This part carries the upper end of a vertical ball screw and takes all its thrust, 650 N at the peak. One per machine, 120 a year.

The origin is on the screw's axis, at the underside of its bearings: two angular-contact bearings, 8 x 22 x 7 mm, stacked. A cap clamps them from above with M3 screws on a 21 mm square.

A flat base plate stands 16 mm behind the axis. It has M4 clearance holes at x ±16.5, z 5.5, and 3 mm pins at x -8 and 24, z 1.5.

Two rubber buffers with M3 studs, 8 mm long, hang below at x 24.5, 6 mm in front of and behind the axis. They must meet a part that rises to z -11.5, after 1 mm more.

Moving parts pass 16 mm in front of the axis, 23 mm to its left and 29 mm to its right.

The bearings need a true bore parallel to the base, and one block can hold both faces. I mill it from 6061-T6, 50.5 x 31 x 16.2 mm. That leaves 1 mm to the moving parts in front and on the left, and 0.5 mm on the right.

The 22 mm seat is 13.7 mm deep for a 14 mm stack. The bearings stand 0.3 mm proud, so the cap clamps them and not the block. Below, an 18 mm hole leaves a ledge 2 mm wide and 2.5 mm thick. At 650 N the pressure on it is about 5 MPa.

The underside lies at z -2.5, which puts the buffers' ends at -10.5, 1 mm from the part they stop.

Thrust acts 16 mm from the base, which is 10.4 N m. The two M4 screws sit 8 mm above the lower edge, so each takes about 650 N. Pins set the position; the screws clamp and carry this pull.

The model, in FreeCAD:

```python
"""Thrust block. The brief's origin, on the screw's axis at the underside of the bearings, is at (14, -26, 140.5) here."""

import FreeCAD as App
import Part
from FreeCAD import Vector

UP = Vector(0, 0, 1)
DOWN = Vector(0, 0, -1)
BACK = Vector(0, 1, 0)


def both(half):
    return (-half, half)


PITCH = {3: 0.5, 4: 0.7, 5: 0.8, 6: 1, 8: 1.25, 10: 1, 12: 1.75}  # M10 is a fine thread
DOWEL = (3, 8)
REAMING = 0.2
DRILL_POINT = 0.3  # length of a 118 degree point, in diameters
LEAD_IN = 0.5
Z_BUFFER_THREAD = 3
Z_BUFFER_STUD = 3.5
Z_BASE_T = 10
SCREW_AXIS = Vector(14, -26, 0)
THRUST_BEARING = (8, 22, 7, 13.5)
THRUST_Z = 140.5
THRUST_TOP = THRUST_Z + 2 * THRUST_BEARING[2]
NIP = 0.3
BLOCK_X = (-8, 42.5)
BLOCK_FRONT = -41
THRUST_BOTTOM = 138
top = THRUST_TOP - NIP
CAP_SCREWS = [SCREW_AXIS + Vector(x, y, top) for x in both(10.5) for y in both(10.5)]
Z_BUFFERS = [Vector(38.5, y, THRUST_BOTTOM) for y in (-20, -32)]  # these hang under this block
THRUST_SCREWS = [Vector(x, -Z_BASE_T, THRUST_BOTTOM + 8) for x in (-2.5, 30.5)]
THRUST_DOWELS = [Vector(x, -Z_BASE_T, THRUST_BOTTOM + 4) for x in (6, 38)]


def drill(shape, points, way, d, depth):
    """Holes at these points, way pointing out of the face."""
    for p in points:
        shape = shape.cut(Part.makeCylinder(d / 2, depth, p - way * depth, way))
    return shape


def tap(shape, points, way, size, depth):
    shape = drill(shape, points, way, size, depth)
    return drill(shape, points, way, round(size - PITCH[size], 1), depth + 2 * PITCH[size])


def mouth(shape, points, way, d, width=LEAD_IN):
    """A 45 degree lead-in or countersink round a hole."""
    for p in points:
        shape = shape.cut(Part.makeCone(d / 2, d / 2 + width, width, p - way * width, way))
    return shape


def ream(shape, points, way, dowel=DOWEL, runout=0.5):
    """Blind holes for one half of a dowel pin; the drill goes a runout deeper than the reamer."""
    d, length = dowel
    core, drilled, chisel = d - REAMING, length / 2 + 0.1 + runout, 0.2
    point = DRILL_POINT * (core - chisel)
    shape = drill(shape, points, way, d, drilled - runout)
    shape = drill(shape, points, way, core, drilled)
    for p in points:
        shape = shape.cut(Part.makeCone(chisel / 2, core / 2, point, p - way * (drilled + point), way))
    return mouth(shape, points, way, d, 0.3)


seat = [SCREW_AXIS + Vector(0, 0, top)]
part = Part.makeBox(
    BLOCK_X[1] - BLOCK_X[0],
    -Z_BASE_T - BLOCK_FRONT,
    top - THRUST_BOTTOM,
    Vector(BLOCK_X[0], BLOCK_FRONT, THRUST_BOTTOM),
)
part = drill(part, seat, UP, THRUST_BEARING[1], top - THRUST_Z)
part = mouth(part, seat, UP, THRUST_BEARING[1])
part = drill(part, seat, UP, THRUST_BEARING[1] - 4, top - THRUST_BOTTOM)
part = tap(part, CAP_SCREWS, UP, 3, 7)
part = tap(part, THRUST_SCREWS, BACK, 4, 12)
part = tap(part, Z_BUFFERS, DOWN, Z_BUFFER_THREAD, Z_BUFFER_STUD + 1)
part = ream(part, THRUST_DOWELS, BACK, runout=0.1)

result = part.removeSplitter()
Part.show(result)
```
